The covers of a tracked lifter need a rib behind their joints, 120 a year, half for each side of the machine. From the deck's top and the centre plane, the covers' outer skin runs through 542 mm out at deck level, 516 out at 495 high, and 400 out at 651 high, then level to the centre; the skin is 3.4 mm thick with 20 mm outside corners, and a tower's side, or at the rear joint the end of a bridge plate, stands 86.5 mm from the centre. M6 screws come in on the joint's strap line at heights of 100 and 400 mm and on the roof 260 mm out, and another cover's edge has screws at the same two heights, 48 mm behind that line. Someone may lean on the roof with 1 kN.

I follow the skin with one strip of 6.35 mm S235, laser cut and bent twice, from the deck to the tower or the bridge. It lies 0.15 mm inside the covers, and its outer corners have a radius of 16.6 mm to nest in theirs.

The thickness comes from the threads: 6.35 mm gives an M6 screw a full diameter of engagement, so no nuts are needed behind closed covers. It is also strong enough. If the roof leg, 313 mm long, hung from the tower alone with 1 kN at its middle, it would bend at 157 N m/874 mm³ = 180 MPa. At the rear joint there is no tower, and two hoops with the bridge stand as an arch on the deck. Even on hinged feet, which would push out with 183 N, 1 kN on its crown gives 500 N x 0.535 m - 183 N x 0.645 m = 150 N m, or 171 MPa. S235 yields at 235.

At 130 mm wide, the strip backs both covers at a joint and reaches the second row of screws. That row is repeated 48 mm on the other side of the strap line. The hoop is then symmetrical, and the same piece turned round serves the opposite side. It has seven tapped holes and is welded at its ends.

The model, in FreeCAD:

```python
"""Cover hoop. x runs outward from the centre plane, y up from the ground (the deck's top is at 784.7), z forward from the strap line."""

import math
import FreeCAD as App
import Part
from FreeCAD import Vector

COVER = 3.42
T6 = 6.35
T13 = 12.7
DECK_Z = 772
FLOOR = DECK_Z + T13
COVER_HALF = 542
LEAN = 3
COVER_R = 20
ROOF_Z, ROOF_HALF, SHOULDER = 1436, 400, (130, 175)
HOOP_W = 130
HOOP_ROW = 48
STRAP_SCREW_ZS, STRAP_SCREW_X = (885, 1185), 260
BOOM_WIDTH = 175
TOWER_OUT = BOOM_WIDTH / 2 - 1


def rim(corners):
    """Lines and arcs through the corners (x, y, radius), closed."""
    points, turns = [Vector(x, y, 0) for x, y, r in corners], []
    for k, here in enumerate(points):
        radius = corners[k][2]
        if not radius:
            turns.append((here, None, here))
            continue
        back = (points[k - 1] - here).normalize()
        on = (points[(k + 1) % len(points)] - here).normalize()
        half = math.acos(back.dot(on)) / 2
        run = radius / math.tan(half)
        middle = here + (back + on).normalize() * (radius / math.sin(half) - radius)
        turns.append((here + back * run, middle, here + on * run))
    edges = []
    for k, (start, middle, end) in enumerate(turns):
        if middle is not None:
            edges.append(Part.Arc(start, middle, end).toShape())
        following = turns[(k + 1) % len(turns)][0]
        if (following - end).Length > 1e-6:
            edges.append(Part.LineSegment(end, following).toShape())
    return Part.Wire(edges)


def beside(path, distance):
    """The corners of an open path, moved to its left."""
    points = [Vector(x, y, 0) for x, y in path]
    lefts = [Vector(0, 0, 1).cross(b - a).normalize() for a, b in zip(points, points[1:])]
    moved = [p + (a + b) * (distance / (1 + a.dot(b))) for p, a, b in zip(points, [lefts[0], *lefts], [*lefts, lefts[-1]])]
    return [(p.x, p.y) for p in moved]


def fold(path, thickness, radius):
    """The section of a bent sheet that lies to the left of path."""
    points = [Vector(x, y, 0) for x, y in path]
    ways = [b - a for a, b in zip(points, points[1:])]
    lefts = [a.cross(b).z > 0 for a, b in zip(ways, ways[1:])]
    under = [0, *(radius + thickness * left for left in lefts), 0]
    over = [0, *(radius + thickness * (not left) for left in lefts), 0]
    corners = [(*p, r) for p, r in zip(path, under)]
    corners += [(*p, r) for p, r in zip(beside(path, thickness), over)][::-1]
    return Part.Face(rim(corners))


def drum(d, start, end):
    return Part.makeCylinder(d / 2, (end - start).Length, start, end - start)


def flank(z, inset=0):
    """The point of the covers' leaning side at that height."""
    return (COVER_HALF - (z - FLOOR) * math.tan(math.radians(LEAN)) - inset / math.cos(math.radians(LEAN)), z)


EAVE_Z = (ROOF_HALF + ROOF_Z * SHOULDER[0] / SHOULDER[1] - flank(0)[0]) / (SHOULDER[0] / SHOULDER[1] - math.tan(math.radians(LEAN)))


def arch(foot, end, inset=0):
    """Half of the covers' section, from the height foot to the width end."""
    return beside([flank(foot), flank(EAVE_Z), (ROOF_HALF, ROOF_Z), (end, ROOF_Z)], inset)


HOOP_PATH = arch(FLOOR + 0.45, TOWER_OUT + 0.05, COVER + 0.15)
OUTWARD = Vector(math.cos(math.radians(LEAN)), math.sin(math.radians(LEAN)), 0)


def flank_point(z, y, out):
    """On the left side of a cover that is drawn across the robot (x outward, y up, z forward): y runs rearward, out off the side."""
    return Vector(*flank(z), -y) + OUTWARD * out


def strap_holes(d, *ys):
    """Through the side and the roof of a piece that is drawn across the robot."""
    holes = []
    for y in ys:
        for z in STRAP_SCREW_ZS:
            holes.append(drum(d, flank_point(z, y, 5), flank_point(z, y, -15)))
        holes.append(drum(d, Vector(STRAP_SCREW_X, ROOF_Z + 5, -y), Vector(STRAP_SCREW_X, ROOF_Z - 15, -y)))
    return holes


section = fold(HOOP_PATH, T6, COVER_R - COVER - T6)
section.translate(Vector(0, 0, -HOOP_W / 2))
hoop = section.extrude(Vector(0, 0, HOOP_W))

holes = strap_holes(6, 0)
for y in (HOOP_ROW, -HOOP_ROW):
    for z in STRAP_SCREW_ZS:
        holes.append(drum(6, flank_point(z, y, 0), flank_point(z, y, -15)))

result = hoop.cut(holes)
Part.show(result)
```
